Needed: the lower flange for the cross beams of a 10 t rail cart, 240 a year.

- It closes the lower edge of an upright web, 12.7 thick and 200 deep, whose top carries a 9.53 deck plate.
- The web is slotted 100 deep from the top at mid-span.
- The beam spans 1,209.6 between two side beams, and the flange joins both.
- Bending moment at mid-span: 16 kN m, tension below.
- On one beam, a round post of 60 diameter is welded under the flange, 500 from mid-span. It pushes and pulls with 3 kN.
- A battery passes beneath, its top 25 below the web's edge.

Tension at the lower edge sets this part. Without a flange, the half web under the slot and a 286 strip of deck have about 140 cm³, and 16 kN m would put 114 MPa into a bare plate edge. A flat bar 80 x 10 doubles the section to about 280 cm³ and halves the stress to 57 MPa.

The width also suits the post: 60 on 80 leaves 10 on each side for its weld. The thickness leaves 15 above the battery.

S235 flat bar is rolled to this section, so the only work is a saw cut to 1,209.6. There are no holes, and the bar fits either way round.

The part in CadQuery (millimetres):

```python
"""Cross flange."""

import cadquery as cq

WEB = 12.7
GAUGE, RAIL_HEAD = 1435, 40  # standard gauge on 18 kg/m rail
WHEEL_Y = (GAUGE + RAIL_HEAD) / 2
BEAM_HALF = 120  # each box beam is twice this inside, astride its wheels
INNER_Y = WHEEL_Y - BEAM_HALF - WEB  # free face of the inner web
CROSS_FLANGE = (80, 10)


def flat_bar(length, width, thickness):
    return cq.Workplane("XY").box(length, width, thickness, centered=(True, True, False))


result = flat_bar(2 * INNER_Y, *CROSS_FLANGE)
```
